- Main deck of a 180 g folding quadcopter; 50 a year, used dry up to 30 °C.
- Datum: deck centre, x lengthwise.
- Four arms pivot on M3 screws at x ±27, y ±17. Their roots are 13.5 wide and 9 high, from 4.4 behind the pivot to 16 ahead. A second M3 screw sits 12 ahead.
- Arms point 50° from x in flight and parallel to x, outward, when folded. They must stay open in flight yet release by hand.
- An upper deck rests on the roots. Springs clamp the stack with 21 N per screw and can give 0.8 mm more.
- Speed controller: M2.5 holes 20 × 20, centred, parts 0.9 deep beneath.
- A battery hangs below in a 5 × 1 rubber ring. Landing legs sweep the underside.
- Two 2.2 mm battery leads leave at +x, two 1.1 mm aerials at −x, spread apart.

Fifty a year pays for no mould, so this is a PLA print, floor down, with everything rising from the bed.

The arms are held by recesses 0.3 mm deep and 13.6 mm wide in the 1.8 mm floor. Their edges are ramps 0.4 mm wide, so a hard push lifts the root out, and 0.3 mm is well within the springs' 0.8 mm. A 2.2 mm abutment backs each open root. Slots 3.3 mm wide on a 12 mm radius guide the second screw and stop the folded arm.

The upper deck lies 8.7 mm above the floor. The walls are 8.4 mm high, so the clamp always bears on the roots.

Bosses 3 mm high clear the controller's parts by 2.1 mm, and countersinks keep screw heads off the battery. Pegs over the side openings hold the rubber ring. A 4.8 mm notch takes both battery leads side by side, and two 2 mm holes splay the aerials by 15° each way.

The part in CadQuery (millimetres):

```python
"""Lower frame."""

import math
import cadquery as cq

M3 = 3
M2_5_CLEAR = 2.9
M3_CLEAR = 3.3
HINGE_X, HINGE_Y = 27, 17
BOOM_ANGLE = 50  # open, from the long axis; folded, a boom lies along that axis
SLOT_R = 12  # hinge to slot screw
CORNERS = [(1, 1), (-1, 1), (-1, -1), (1, -1)]
LAYER = 0.15  # of the print: plates, recesses and pockets are whole numbers of layers
PLATE_T, PLATE_CHAMFER = 1.8, 1
ROOT_H = 9  # the booms' roots, on which the upper frame lies
LOBE_R = 18
WAIST_L, WAIST_W = 79, 59
SMALL_PATTERN = 20
WALL_T = 1.4
STOP_T, STOP_START = 2.2, 6.8  # the abutment beside an open boom, and where along the boom it begins
RECESS_BACK, RECESS_PLAY = 4.6, 0.05  # a root that is printed too wide settles on the ramp, against its abutment
RECESS_DEEP, RECESS_RAMP = 0.3, 0.4  # 37 degrees: steep enough for a root to slide home
WALL_H = ROOT_H - RECESS_DEEP - 2 * LAYER  # two layers under the open roots, so that the screws clamp the roots and never the walls
END_T, HORN_Y = 2, 9.2
GATE_W, GATE_Z = 4.8, 7  # the notch for the battery leads in the wall at +x, and their height in it
HORN_RIB_X, HORN_RIB_W, HORN_RIB_H = 35.5, 1.6, 2
HOLDER_X, AERIAL_HOLE, AERIAL_Y, AERIAL_Z, AERIAL_SPLAY = 36, 2, 2.5, 5.6, 15
ESC_BOSS_D, ESC_BOSS_TOP, ESC_BOSS_H = 5.8, 5.2, 3
ESC_RIB_W, ESC_RIB_H = 1.5, 1
FLOOR_HOLE_D, FLOOR_HOLE_X = 12, 24
FLOOR_SLOT_L, FLOOR_SLOT_W, FLOOR_SLOT_Y = 17, 7, 20
PEG_D, PEG_L, PEG_CHAMFER, PEG_X, PEG_Y = 4.8, 9, 0.5, 20, 17.7
ROOT_W = 13.5
RECESS_HALF = ROOT_W / 2 + RECESS_PLAY
FLAT_HEAD_D, FLAT_SUNK = 4.7, 0.3  # ISO 7046 M2.5
FIRST_BOOM = cq.Plane(cq.Location((HINGE_X, HINGE_Y, 0), (0, 0, 1), BOOM_ANGLE))


def square(pitch):
    """The four places of a square hole pattern."""
    return [(sx * pitch / 2, sy * pitch / 2) for sx, sy in CORNERS]


def four_corners(corner):
    """The solid of the first corner, mirrored into the other three."""
    return corner.mirror("YZ", union=True).mirror("XZ", union=True)


def plate_outline(height):
    """The outline of the plate, extruded to a height."""
    outline = (
        cq.Sketch()
        .rect(WAIST_L, WAIST_W)
        .rarray(2 * HINGE_X, 2 * HINGE_Y, 2, 2)
        .circle(LOBE_R)
        .clean()
    )
    return cq.Workplane("XY").placeSketch(outline).extrude(height)


def hinge_holes():
    """Pivot holes and curved slots. A slot's inner end meets its screw when the boom is folded."""
    play = math.degrees((M3_CLEAR - M3) / 2 / SLOT_R)
    middle = (play + BOOM_ANGLE) / 2
    outer, inner = SLOT_R + M3_CLEAR / 2, SLOT_R - M3_CLEAR / 2

    def polar(r, angle):
        return r * math.cos(math.radians(angle)), r * math.sin(math.radians(angle))

    holes = (
        cq.Workplane("XY", origin=(HINGE_X, HINGE_Y, 0))
        .moveTo(*polar(outer, play))
        .threePointArc(polar(outer, middle), polar(outer, BOOM_ANGLE))
        .tangentArcPoint(polar(inner, BOOM_ANGLE), relative=False)
        .threePointArc(polar(inner, middle), polar(inner, play))
        .tangentArcPoint(polar(outer, play), relative=False)
        .close()
        .moveTo(0, 0)
        .circle(M3_CLEAR / 2)
        .extrude(PLATE_T)
    )
    return four_corners(holes)


def side_walls():
    """The two long walls, each ending in hollow abutments for the open booms."""
    height = WALL_H + RECESS_DEEP
    boom = cq.Workplane(FIRST_BOOM)
    side = cq.Workplane("XY", origin=(0, WAIST_W / 2 - WALL_T, 0))
    rim = (
        boom.circle(LOBE_R)
        .circle(LOBE_R - WALL_T)
        .extrude(height)
        .intersect(side.box(WAIST_L, LOBE_R, height, centered=False))
        .union(
            cq.Workplane("XY", origin=(0, WAIST_W / 2 - WALL_T, 0))
            .box(HINGE_X, WALL_T, height, centered=False)
        )
        .cut(
            cq.Workplane(FIRST_BOOM)
            .center(0, RECESS_HALF - WAIST_L / 2)
            .rect(WAIST_L, WAIST_L)
            .extrude(height)
        )
        .union(
            cq.Workplane(FIRST_BOOM)
            .center(STOP_START, RECESS_HALF)
            .box(LOBE_R, STOP_T, height, centered=False)
        )
        .intersect(plate_outline(height))
    )
    return four_corners(rim)


def end_walls():
    """The horned walls between the folded booms. The one at -x is thicker and holds the aerials."""
    lobes = (
        cq.Workplane("XY")
        .rarray(2 * HINGE_X, 2 * HINGE_Y, 2, 2)
        .circle(LOBE_R - END_T)
        .extrude(WALL_H)
    )
    return (
        cq.Workplane("XY")
        .pushPoints([(WAIST_L / 2 - END_T + LOBE_R / 2, 0), (-HOLDER_X - LOBE_R / 2, 0)])
        .rect(LOBE_R, 2 * HORN_Y)
        .extrude(WALL_H)
        .cut(lobes)
        .intersect(plate_outline(WALL_H))
    )


def make_recess():
    """The snap-in seat of an open boom's root. All its edges are ramps: the root's front climbs one side, its heel the other and the back."""
    return (
        cq.Workplane(FIRST_BOOM)
        .workplane(offset=PLATE_T - RECESS_DEEP)
        .center(LOBE_R - RECESS_BACK, 0)
        .rect(2 * LOBE_R, 2 * RECESS_HALF)
        .workplane(offset=RECESS_DEEP)
        .center(-RECESS_RAMP, 0)
        .rect(2 * LOBE_R, 2 * (RECESS_HALF + RECESS_RAMP))
        .loft(ruled=True)
    )


def horn_ribs():
    rib = (
        cq.Workplane("XY", origin=(HORN_RIB_X, HORN_Y - HORN_RIB_W, 0))
        .box(LOBE_R, HORN_RIB_W, HORN_RIB_H, centered=False)
        .intersect(plate_outline(HORN_RIB_H))
    )
    return four_corners(rib)


def make_peg():
    """A band peg along x, lying in the plane of the floor's top and flat on the print bed."""
    half_flat = math.sqrt((PEG_D / 2) ** 2 - PLATE_T**2)
    return (
        cq.Workplane("YZ")
        .moveTo(-half_flat, 0)
        .threePointArc((0, PLATE_T + PEG_D / 2), (half_flat, 0))
        .close()
        .extrude(PEG_L / 2, both=True)
        .faces("|X")
        .edges()
        .chamfer(PEG_CHAMFER)
    )


frame = (
    plate_outline(PLATE_T)
    .faces("<Z")
    .edges()
    .chamfer(PLATE_CHAMFER)
    .cut(four_corners(make_recess()))
    .union(side_walls().translate((0, 0, PLATE_T - RECESS_DEEP)))
    .union(end_walls().translate((0, 0, PLATE_T)))
    .union(horn_ribs().translate((0, 0, PLATE_T)))
    .cut(hinge_holes())
)

# Openings for air and the battery band, with a peg over each outer one
air_holes = (
    cq.Workplane("XY")
    .pushPoints([(-FLOOR_HOLE_X, 0), (FLOOR_HOLE_X, 0)])
    .circle(FLOOR_HOLE_D / 2)
    .extrude(PLATE_T)
)
band_slots = (
    cq.Workplane("XY")
    .pushPoints([(0, -FLOOR_SLOT_Y), (0, 0), (0, FLOOR_SLOT_Y)])
    .slot2D(FLOOR_SLOT_L, FLOOR_SLOT_W)
    .extrude(PLATE_T)
)
frame = frame.cut(air_holes).cut(band_slots)
peg = make_peg()
cross_peg = peg.rotate((0, 0, 0), (0, 0, 1), 90)
for side in (1, -1):
    frame = frame.union(peg.translate((side * PEG_X, 0, 0)))
    frame = frame.union(cross_peg.translate((0, side * PEG_Y, 0)))

# Speed controller bosses, joined by ribs
frame = frame.union(
    cq.Workplane("XY", origin=(0, 0, PLATE_T))
    .rect(SMALL_PATTERN + ESC_RIB_W, SMALL_PATTERN + ESC_RIB_W)
    .rect(SMALL_PATTERN - ESC_RIB_W, SMALL_PATTERN - ESC_RIB_W)
    .extrude(ESC_RIB_H)
)
for x, y in square(SMALL_PATTERN):
    frame = frame.union(
        cq.Workplane(obj=cq.Solid.makeCone(ESC_BOSS_D / 2, ESC_BOSS_TOP / 2, ESC_BOSS_H, cq.Vector(x, y, PLATE_T)))
    )
frame = (
    frame.copyWorkplane(cq.Workplane("back"))
    .pushPoints(square(SMALL_PATTERN))
    .cskHole(M2_5_CLEAR, FLAT_HEAD_D + 2 * FLAT_SUNK, 90)  # screw heads lie sunk above the battery
)

# Aerial holes
for side in (1, -1):
    frame = frame.cut(
        cq.Workplane("YZ")
        .circle(AERIAL_HOLE / 2)
        .extrude(5 * END_T / 2, both=True)
        .rotate((0, 0, 0), (0, 0, 1), -side * AERIAL_SPLAY)
        .translate((-HOLDER_X, side * AERIAL_Y, AERIAL_Z))
    )

# The battery leads are laid into this notch from above
frame = frame.cut(
    cq.Workplane("XY", origin=(WAIST_L / 2 - END_T, 0, GATE_Z - GATE_W / 4))
    .box(END_T, GATE_W, WALL_H, centered=(False, True, False))
    .edges("|X")
    .fillet(GATE_W / 4)
)

result = frame
```
